Design the link behind a welding robot's forearm. Datum: the forearm's roll axis is x, positive to the rear; the elbow is at x = 0, z = -100.

At the elbow a 36 mm shaft, fixed in your link, runs in a fork 84 mm wide; its 44 mm collar stops at y = 38.5. At x = 200, z = -100 a rod 24 mm thick pulls with up to 11.8 kN; its pin runs in your link on two taper bearings 35 mm outside, backs at y = ±26.75.

The roll drive enters from the front, at x = -250: 96 mm pilot, six M5 on 112 mm. Behind it are 205 mm of drive, up to 88 mm across, with cables beside it. They come up through the elbow and end at a plug panel at the rear.

A 6.5 kg wire feeder, tray included, stands on top at z = 80, on M8 screws at x = -44 and 178, y = ±37. Its gas and its cable leave the tube through M12x1.5 fittings at x = 51 and 89, z = 33, on a face at y = -66.

At one end of the elbow's travel a rubber buffer on the fork's arm meets your link between x = 108 and 131, near z = -97. A switch trips just before; it sits at y = -14 on two M3 screws 14 mm apart, with its middle at x = 92, z = -73.5. Spatter, dust; 400 a year.

A round tube suits this best: it holds the drive, hides the cables and resists twist. It is a cored sand casting in A356, 130 mm across with 6 mm walls. The 118 mm inside leaves 15 mm round the drive for cables, except on the near side at x = -132: there the wall is thickened inward to y = -46 behind three recesses and leaves 2 mm, so the cables pass above it.

The elbow lug is 80 mm wide, 2 mm clear on each side of the fork. It is split into two walls with 36 mm between them, so the harness passes beside the shaft into the tube. The tail ears leave a 28 mm gap for the rod. Half its force on a cup 10 mm wide is 5,900 / (35 x 10) = 17 MPa.

The parting runs through the lugs. Both pivots are line-bored in one set-up, because their 200 mm spacing sets the linkage; the nose is bored with the casting standing. Two bosses on the far side hold the casting on the mill. Cross bars carry the feeder, and a window near the nose, closed by a cover, gives access to the cables.

Three more ways into the tube are closed against dust. The 7 mm hole on top, at x = -20, gets a rubber grommet round the torch sensor's 4 mm lead. The M8 holes in the two bosses run through the wall: at the front one only 11 mm of metal stands, and a blind hole would leave about 6 mm of thread to hold the casting by. After milling, each hole gets an M8 x 10 set screw with thread sealant, which ends inside the metal.

The harness's way in at the elbow is 76 x 36 mm. A slit rubber grommet fills it, with holes for the harness's 10, 8 and 6 mm lines, which take 24 of the 36 mm side by side, and for the switch's 4 mm lead behind them. Its lips grip the wall in front and behind, where it is 8 mm thick in the middle and 11 mm at the corners, because the tube is round inside; at the sides the lug's walls stand flush with the opening. It goes in before the shaft, which passes 15 mm below the wall.

CAD program (FreeCAD, mm):

```python
"""Upper arm."""

import math
import FreeCAD as App
import Part
from FreeCAD import Vector

CRANK = 200
ELBOW_DROP = 100
DRAFT = 1.5
LEAD_IN = 0.5
PRESS = 0.04
MARK = (2.5, 2)  # diameter and depth of a zero mark: a pair of them lines up across each joint to better than half a motor turn
GAS_THREAD = 12
LEAD_WAY = 7
EYE_R = 28
ELBOW = dict(shaft=36, collar=44, seat=38.5)
ROD_PIVOT = dict(bearing=35, face=31, pcd=44, screw=3, screws=3)
TUBE_D, TUBE_WALL, NOSE_X, TAIL_X, TAIL_D, TAIL_TAPER_X = 130, 6, -250, 228, 118, 120
NOSE_BORE, NOSE_SEAT, NOSE_PCD, TAIL_BORE, TAIL_PCD = 96, 18, 112, 80, 98
ELBOW_LUG_R, ELBOW_LUG_Y, ROD_EAR_GAP = 50, (18, 40), 14
FEEDER_PADS, FEEDER_PAD_Y, FEEDER_PAD_Z, FEEDER_PAD_D = (-44, 178), 37, 80, 24
NOSE_PAD = (-204, 40, 74)  # x, length, top
OVAL_PAD = (67, 33, 102, 44, 66)  # x, z, length, height, face
OVAL_GAS_X, OVAL_GLAND_X, OVAL_SCREW_X, OVAL_HOLES = 51, 89, 27, [(47, 3), (90, 3)]
SIDE_COVER_X = -187
SIDE_WINDOW = (48, 60)
NOSE_SLOT_X, NOSE_SLOT_W, NOSE_SLOTS = -132, 15, [(-27, 24, 50), (0, 16, 57), (27, 24, 50)]  # z, height, floor
FAR_BOSS_D, FAR_BOSS_Y = 24, 70  # hold the casting on the mill
STOP_RIB_Y, SWITCH_AT = 14, (92, -73.5)
TAIL_BOND = (206, -32)  # x and z of the earth boss in the tail
SENSOR_PLUG_X = -20


def polar(r, angle):
    return r * math.cos(math.radians(angle)), r * math.sin(math.radians(angle))


def ring(pcd, count, first=0, at=(0, 0)):
    return [(at[0] + x, at[1] + y) for x, y in (polar(pcd / 2, first + 360 * k / count) for k in range(count))]


# A place on a face is a point and the direction out of the work.
def top(z, spots):
    return [(Vector(x, y, z), Vector(0, 0, 1)) for x, y in spots]


def flank(y, spots):
    """Places at (x, z) on a face square to Y, which looks away from the middle."""
    return [(Vector(x, y, z), Vector(0, math.copysign(1, y), 0)) for x, z in spots]


def end(x, spots=((0, 0),), way=1):
    return [(Vector(x, y, z), Vector(way, 0, 0)) for y, z in spots]


def drill(places, d, depth, above=0):
    """Holes; a thread is drawn at its major diameter."""
    return [Part.makeCylinder(d / 2, depth + above, point + out * above, out * -1) for point, out in places]


def seat(place, d, depth):
    """A bore with a lead-in at its mouth."""
    point, out = place
    return [Part.makeCylinder(d / 2, depth, point, out * -1),
            Part.makeCone(d / 2 + LEAD_IN, d / 2, LEAD_IN, point, out * -1)]


def joined(bends):
    """A closed wire of arcs (start, middle, end) with lines between them; a sharp corner is an arc of no length."""
    edges = []
    for k, (start, middle, stop) in enumerate(bends):
        edges.append(Part.LineSegment(bends[k - 1][2], start).toShape())
        if (stop - start).Length > 1e-6:
            edges.append(Part.Arc(start, middle, stop).toShape())
    return Part.Wire(edges)


def outline(corners, y=0):
    """A wire from (x, z) corners; a third number rounds the corner."""
    points = [Vector(c[0], y, c[1]) for c in corners]
    bends = []
    for k, point in enumerate(points):
        r = corners[k][2] if len(corners[k]) > 2 else 0
        back = (points[k - 1] - point).normalize()
        on = (points[(k + 1) % len(points)] - point).normalize()
        half = back.getAngle(on) / 2
        reach = r / math.tan(half)
        middle = point + (back + on).normalize() * (r / math.sin(half) - r)
        bends.append((point + back * reach, middle, point + on * reach))
    return joined(bends)


def inset(corners, by):
    """The corners of an outline with all its sides moved inward."""
    points = [Vector(c[0], 0, c[1]) for c in corners]
    area = sum(a.x * b.z - b.x * a.z for a, b in zip(points, points[1:] + points[:1]))
    side = Vector(0, math.copysign(by, area), 0)
    moved = []
    for k, (x, z, *radius) in enumerate(corners):
        before = (points[k] - points[k - 1]).normalize().cross(side)
        after = (points[(k + 1) % len(points)] - points[k]).normalize().cross(side)
        shift = (before + after) * (by ** 2 / (by ** 2 + before.dot(after)))
        moved.append((x + shift.x, z + shift.z, *(r - by for r in radius)))
    return moved


def oblong(w, h, r=0, at=(0, 0)):
    x, z = at
    return [(x - w / 2, z - h / 2, r), (x + w / 2, z - h / 2, r), (x + w / 2, z + h / 2, r), (x - w / 2, z + h / 2, r)]


def turned(profile):
    """Revolves (diameter, x) corners about X. A third number rounds the corner."""
    wire = outline([(x, -d / 2, *r) for d, x, *r in profile])
    return Part.Face(wire).revolve(Vector(0, 0, 0), Vector(1, 0, 0), 360)


def across(corners, y0, y1):
    """Extrudes an outline drawn in (x, z) from y0 to y1."""
    return Part.Face(outline(corners, y0)).extrude(Vector(0, y1 - y0, 0))


def narrowing(length):
    return length * math.tan(math.radians(DRAFT))


def drafted(corners, half):
    """A boss or rib on both sides of a parting square to Y."""
    narrow = inset(corners, narrowing(half))
    return Part.makeLoft([outline(narrow, -half), outline(corners), outline(narrow, half)], True, True)


def on_tube(x, angle):
    """On the upper arm's round wall, so many degrees up from its near side."""
    y, z = polar(1, angle)
    out = Vector(0, -y, z)
    return Vector(x, 0, 0) + out * (TUBE_D / 2), out


NOSE_SPOTS = ring(NOSE_PCD, 6, 30)
TAIL_SPOTS = ring(TAIL_PCD, 4, 45)
FEEDER_PAD_SPOTS = [(x, way * FEEDER_PAD_Y) for x in FEEDER_PADS for way in (1, -1)]
FAR_BOSS_SPOTS = [(OVAL_GLAND_X, OVAL_PAD[1]), (SIDE_COVER_X, 0)]
SIDE_COVER_ANGLES = (-40, 40)
SWITCH_HOLES = ring(14, 2)
SWITCH_SPOTS = [(SWITCH_AT[0] + dx, SWITCH_AT[1]) for dx, _ in SWITCH_HOLES]


def pivot_seats(pivot, at, gap):
    """Bearing seats in line through both ears of a fork, and the threads for their caps."""
    tools = []
    for way in (1, -1):
        tools += seat(flank(way * pivot["face"], [at])[0], pivot["bearing"] - PRESS, pivot["face"] - gap + 1)
        tools += drill(flank(way * pivot["face"], ring(pivot["pcd"], pivot["screws"], 0, at)), pivot["screw"], 3.25 * pivot["screw"])
    return tools


ELBOW_AT, ROD_AT = (0, -ELBOW_DROP), (CRANK, -ELBOW_DROP)


def feeder_pad(x, height):
    """A round-ended bar across the tube, with draft toward both ends."""
    r = FEEDER_PAD_D / 2
    along = 1 / FEEDER_PAD_Y
    wide = math.sqrt(1 - along ** 2)
    mid_x, mid_y = (r + 1) * wide, (r + 1) * along
    end_x, end_y = r * wide, FEEDER_PAD_Y + r * along
    bends = [
        [(mid_x, -mid_y), (r + 1, 0), (mid_x, mid_y)],
        [(end_x, end_y), (0, FEEDER_PAD_Y + r), (-end_x, end_y)],
        [(-mid_x, mid_y), (-r - 1, 0), (-mid_x, -mid_y)],
        [(-end_x, -end_y), (0, -FEEDER_PAD_Y - r), (end_x, -end_y)],
    ]
    wire = joined([[Vector(x + dx, y, 30) for dx, y in bend] for bend in bends])
    return Part.Face(wire).extrude(Vector(0, 0, height - 30))


def oval(y, by=0):
    """The oval pad's outline at y, drawn in by so much."""
    x, z, length, height, _ = OVAL_PAD
    r = height / 2 + 1 - by
    left, right = x - (length - height) / 2, x + (length - height) / 2
    return joined([
        (Vector(right, y, z - r), Vector(right + r, y, z), Vector(right, y, z + r)),
        (Vector(left, y, z + r), Vector(left - r, y, z), Vector(left, y, z - r)),
    ])


def upper_arm_body():
    """The tube with its lugs and pads; the gaps between the lugs are still filled."""
    oval_y = OVAL_PAD[4]
    tube = turned([(0, NOSE_X), (TUBE_D, NOSE_X), (TUBE_D, TAIL_TAPER_X, 400), (TAIL_D, TAIL_X, 4), (0, TAIL_X)])
    parts = [
        drafted([(-58, -20), (-ELBOW_LUG_R - 1, -ELBOW_DROP - ELBOW_LUG_R - 1, ELBOW_LUG_R), (ELBOW_LUG_R + 1, -ELBOW_DROP - ELBOW_LUG_R - 1, ELBOW_LUG_R), (58, -20)], ELBOW_LUG_Y[1]),
        drafted([(152, -30), (226, -30), (229, -ELBOW_DROP - EYE_R - 1, EYE_R), (171, -ELBOW_DROP - EYE_R - 1, EYE_R), (171, -85)], ROD_PIVOT["face"]),
        drafted([(40, -50), (150, -50), (150, -72, 4), (133, -80), (131, -99, 3), (108, -95, 3), (106, -80), (40, -80)], STOP_RIB_Y),
    ]
    for x in FEEDER_PADS:
        parts.append(feeder_pad(x, FEEDER_PAD_Z))
    parts.append(drafted(oblong(42, 40, 4, (203, 57)), 20))
    parts.append(drafted(oblong(NOSE_PAD[1], 30, 3, (NOSE_PAD[0], NOSE_PAD[2] - 15)), 20))
    parts.append(Part.makeLoft([oval(-10), oval(-oval_y, narrowing(oval_y - 10))], True, True))
    for x, z in FAR_BOSS_SPOTS:
        high = FAR_BOSS_Y - 10
        parts.append(Part.makeCone(FAR_BOSS_D / 2, FAR_BOSS_D / 2 - narrowing(high), high, Vector(x, 10, z), Vector(0, 1, 0)))
    return tube.multiFuse(parts).removeSplitter()


def upper_arm_room():
    inside, tail = TUBE_D - 2 * TUBE_WALL, TAIL_D - 2 * TUBE_WALL
    room = turned([(0, NOSE_X - 1), (NOSE_BORE - 5, NOSE_X - 1), (NOSE_BORE - 5, NOSE_X + NOSE_SEAT), (inside, NOSE_X + NOSE_SEAT + 8, 6), (inside, TAIL_TAPER_X), (tail, TAIL_X - 16, 6),
                   (TAIL_BORE, TAIL_X - 13), (TAIL_BORE, TAIL_X + 1), (0, TAIL_X + 1)])
    room = room.cut(across(oblong(NOSE_SLOT_W + 12, 120, 0, (NOSE_SLOT_X, 0)), -46, -70))
    room = room.cut(across(oblong(70, 40, 8, (68, 2)), -50, -70))
    bond = Part.makeBox(15, 14, TAIL_BOND[1] + 7 + 60, Vector(TAIL_BOND[0] - 15, -7, -60))
    bond = bond.makeFillet(3, [e for e in bond.Edges if e.BoundBox.ZLength > 30])
    room = room.cut(bond)
    return room.multiFuse([
        across(oblong(130, 100, 0, (0, -117)), -ELBOW_LUG_Y[0], ELBOW_LUG_Y[0]),
        across(oblong(76, 40, 0, (0, -60)), -ELBOW_LUG_Y[0], ELBOW_LUG_Y[0]),  # the harness's way in, closed by a slit grommet
        across(oblong(86, 74, 0, (CRANK - 2, -104)), -ROD_EAR_GAP, ROD_EAR_GAP),
    ]).removeSplitter()


def elbow_mark():
    """The place on the elbow lug's drafted side, level with the elbow."""
    high, low = Vector(58, 0, -20), Vector(ELBOW_LUG_R + 1, 0, -ELBOW_DROP - ELBOW_LUG_R - 1)
    out = Vector(high.z - low.z, 0, low.x - high.x).normalize()
    out = (out + Vector(0, narrowing(1), 0)).normalize()
    y, z = ELBOW_LUG_Y[1] - 4, -ELBOW_DROP
    x = high.x - (out.y * y + out.z * (z - high.z)) / out.x
    return Vector(x, y, z), out


_, oval_z, _, _, oval_y = OVAL_PAD
arm = upper_arm_body().cut(upper_arm_room())

tools = seat(end(NOSE_X, way=-1)[0], NOSE_BORE, NOSE_SEAT + 4)
tools += drill(end(NOSE_X, NOSE_SPOTS, -1), 5, 15)
tools += drill(end(TAIL_X, TAIL_SPOTS), 4, 10)
tools += drill(flank(ELBOW_LUG_Y[1], [ELBOW_AT]), ELBOW["collar"] + 2, ELBOW_LUG_Y[1] - ELBOW["seat"])
tools += seat(flank(ELBOW["seat"], [ELBOW_AT])[0], ELBOW["shaft"], 2 * ELBOW_LUG_Y[1])
tools += pivot_seats(ROD_PIVOT, ROD_AT, ROD_EAR_GAP)
tools += drill(top(FEEDER_PAD_Z, FEEDER_PAD_SPOTS), 8, 19)
tools.append(across(oblong(*SIDE_WINDOW, 10, (SIDE_COVER_X, 0)), -TUBE_D, -45))
for z, high, floor in NOSE_SLOTS:
    tools.append(across(oblong(NOSE_SLOT_W, high, 3.5, (NOSE_SLOT_X, z)), -TUBE_D, -floor))
tools += drill([on_tube(SIDE_COVER_X, angle) for angle in SIDE_COVER_ANGLES], 4, 8, 1)
tools += drill(flank(-oval_y, [(OVAL_GAS_X, oval_z), (OVAL_GLAND_X, oval_z)]), GAS_THREAD, 28)
tools += drill(flank(-oval_y, [(OVAL_SCREW_X, oval_z)]), 5, 11)
tools += drill(flank(-oval_y, OVAL_HOLES), 6, 13)
tools += drill(flank(-STOP_RIB_Y, SWITCH_SPOTS), 3, 10)
tools += drill(flank(FAR_BOSS_Y, FAR_BOSS_SPOTS), 8, 28)  # through the wall; set screws M8 x 10 close them after milling
tools += drill(end(TAIL_BOND[0], [(0, TAIL_BOND[1])]), 4, 10)
tools += drill(top(TUBE_D / 2, [(SENSOR_PLUG_X, 0)]), LEAD_WAY, TUBE_WALL + 2)
tools += drill([elbow_mark()], *MARK, 1)  # met with the two arms square
for tool in tools:
    arm = arm.cut(tool)

result = arm.removeSplitter()
Part.show(result)
```
